This part grips one flat pin inside the equipment end of a 16 A mains cord and joins it to a stranded 12 AWG conductor, 2.4 mm across its strands. Measured from the cord's mating face and the pin's middle, the pin is 2 mm thick and 5 to 6 mm wide, and reaches 14 mm deep (17 mm for earth) with its last 1.8 mm bevelled. The pocket is 7.4 mm wide and 5.7 mm high from 4.5 mm deep. From 17.35 mm it widens on one side to 4.8 mm from the middle, and the step there must stop the part being dragged forward; a wall closes the pocket at 28 mm. The conductor leaves backwards, 2.7 mm off the pin's middle toward that same side. Withdrawing the pin must take 5 to 20 N at a friction of 0.3 to 0.6, with pins at 70 °C, and 600,000 are needed a year.

Two leaves share the grip, so each must press with 8.3 N (5 / 2 / 0.3) to 16.7 N (20 / 2 / 0.6). I aim at 13 N.

Spring-hard phosphor bronze, 0.76 mm thick, is stamped in a progressive die and tinned. Dimples 9 mm behind the face stand 1.03 mm apart, so a 2 mm pin bends each leaf 0.48 mm. A plain clamped leaf, 4.4 mm wide, would press with about 80 N. Each leaf therefore hangs from the free side wall of a U channel, beside a notch of 1.4 mm radius, and the wall gives too. The estimate of 27 N/mm needs testing.

The tips flare by 20° to take the pin. The channel's floor starts at 17.5 mm and catches the step. Bends have a 1.52 mm inside radius, twice the thickness. Behind the channel a 5.5 mm barrel closes to a 1.9 mm bore, squeezing the 3.3 mm² of copper by 14%.

The model, in OpenSCAD:

```openscad
// Contact. Two leaves that pinch the blade, on a channel whose ears close round the conductor.

$fn = 96;

WIRE_D = 2.4;
CRIMP_D = 1.9;
CRIMP_L = 5.5;
STRIP_T = 0.76;
BEND_R = 1.52;
CHANNEL_GAP = 3.7;
LEAF_W = 4.4;
LEAF_L = 9;
LEAF_LEAN = 7.4;
FLARE_L = 1.5;
FLARE = 20;
LEAF_ROOT = 15.7;
CHANNEL_START = 17.5;
CHANNEL_END = 21;
CONTACT_END = 27.8;
// the channel's floor and its open edge, from the blade's middle
SPINE_X = -3.9;
CHANNEL_X = 3.5;
// each leaf starts from a round notch, and jogs to the blade's middle
NOTCH_R = 1.4;
JOG_START = 0.7;
JOG_END = 6.5;
// the spot that bears on the blade; places on a leaf count from its root
DIMPLE_AT = 6.8;
DIMPLE_D = 1;
DIMPLE_H = 0.4;
// neck above the conductor's middle, and the closed barrel
NECK_H = 2.1;
BARREL_W = 4;
WIRE_X = SPINE_X + WIRE_D / 2;
EAR_Z = CONTACT_END - CRIMP_L;
POCKET_H = 5.7;
eps = 0.01;

function polar(length, angle) = length * [cos(angle), sin(angle)];

function arc(center, r, from, to, steps) =
    [for (i = [0:steps]) center + polar(r, from + (to - from) * i / steps)];

function reversed(points) = [for (i = [len(points) - 1:-1:0]) points[i]];

// A U's outline, from its rounded floor at x to its open edge.
module u_outline(x, width, r, edge) {
    hull() {
        for (side = [-1, 1])
            translate([x + r, side * (width / 2 - r)])
                circle(r);
        translate([x + r, -width / 2])
            square([edge - x - r, width]);
    }
}

module channel_section() {
    difference() {
        u_outline(SPINE_X - STRIP_T, CHANNEL_GAP + 2 * STRIP_T, BEND_R + STRIP_T, CHANNEL_X);
        u_outline(SPINE_X, CHANNEL_GAP, BEND_R, CHANNEL_X + eps);
    }
}

// The contact's U section, with its sides cut down to the neck and the barrel.
module channel() {
    difference() {
        translate([0, 0, CHANNEL_START])
            linear_extrude(CONTACT_END - CHANNEL_START)
                channel_section();
        // trim
        rotate([90, 0, 0])
            linear_extrude(2 * CHANNEL_GAP, center = true)
                polygon([
                    [CHANNEL_X + eps, CHANNEL_END],
                    [WIRE_X + NECK_H, CHANNEL_END],
                    [WIRE_X + NECK_H, EAR_Z],
                    [SPINE_X + BEND_R, EAR_Z],
                    [SPINE_X + BEND_R, CONTACT_END + eps],
                    [CHANNEL_X + eps, CONTACT_END + eps],
                ]);
    }
}

// Points [x, z] on a leaf's edge, from the channel to the end of the jog; side is -1 toward the channel's floor.
function leaf_edge(side) =
    let (root = CHANNEL_X - LEAF_W / 2 * (1 - side), middle = side * LEAF_W / 2)
    [[root, CHANNEL_START], [root, LEAF_ROOT - JOG_START], [middle, LEAF_ROOT - JOG_END]];

// the middle of the strip, as [y, z]
wall = [(CHANNEL_GAP + STRIP_T) / 2, CHANNEL_START + eps];
root = [wall[0], LEAF_ROOT];
throat = root + polar(LEAF_L, -90 - LEAF_LEAN);
tip = throat + polar(FLARE_L, FLARE - 90);

// centres of the strip's two bends
mid_r = BEND_R + STRIP_T / 2;
root_bend = root - polar(mid_r / cos(LEAF_LEAN / 2), -LEAF_LEAN / 2);
throat_bend = throat + polar(mid_r / cos((LEAF_LEAN + FLARE) / 2), (FLARE - LEAF_LEAN) / 2);

// Outline of the strip's face at this offset from its middle.
function face(offset) = concat(
    [wall + polar(offset, 0)],
    arc(root_bend, mid_r + offset, 0, -LEAF_LEAN, 8),
    arc(throat_bend, mid_r - offset, 180 - LEAF_LEAN, 180 + FLARE, 12),
    [tip + polar(offset, FLARE)]
);

module spring() {
    rotate([90, 0, 90])
        linear_extrude(2 * CHANNEL_X, center = true)
            polygon(concat(face(-STRIP_T / 2), reversed(face(STRIP_T / 2))));
}

module outline() {
    floor_edge = leaf_edge(-1);
    open_edge = leaf_edge(1);
    notch = concat(
        [[SPINE_X + BEND_R, CONTACT_END], [SPINE_X + BEND_R, CHANNEL_START]],
        arc(floor_edge[0] - [NOTCH_R, NOTCH_R], NOTCH_R, 90, 0, 24)
    );
    translate([0, POCKET_H, 0])
        rotate([90, 0, 0])
            linear_extrude(POCKET_H)
                polygon(concat(notch, [
                    floor_edge[1],
                    floor_edge[2],
                    [-LEAF_W / 2, 0],
                    [LEAF_W / 2, 0],
                    open_edge[2],
                    open_edge[1],
                    [CHANNEL_X, CONTACT_END],
                ]));
}

// A cone toward the blade, from the strip's face at this offset from its middle.
module dimple(offset) {
    translate([0, root[0], root[1]])
        rotate([-LEAF_LEAN, 0, 0])
            translate([0, offset + eps, -DIMPLE_AT])
                rotate([90, 0, 0])
                    cylinder(h = DIMPLE_H + eps, r1 = DIMPLE_D / 2 + DIMPLE_H + eps, r2 = DIMPLE_D / 2);
}

module leaf() {
    difference() {
        union() {
            intersection() {
                spring();
                outline();
            }
            dimple(-STRIP_T / 2);
        }
        dimple(STRIP_T / 2);
    }
}

module barrel_outline() {
    translate([WIRE_X, 0])
        scale([CRIMP_D / 2 + STRIP_T, BARREL_W / 2])
            circle(1);
}

// crimp barrel
module barrel() {
    translate([0, 0, EAR_Z])
        linear_extrude(CRIMP_L)
            difference() {
                barrel_outline();
                translate([WIRE_X, 0])
                    circle(d = CRIMP_D);
            }
    // the barrel's foot, sunk into the channel's sides
    translate([0, 0, EAR_Z - eps])
        linear_extrude(2 * eps)
            intersection() {
                barrel_outline();
                channel_section();
            }
}

union() {
    leaf();
    mirror([0, 1, 0])
        leaf();
    channel();
    barrel();
}
```
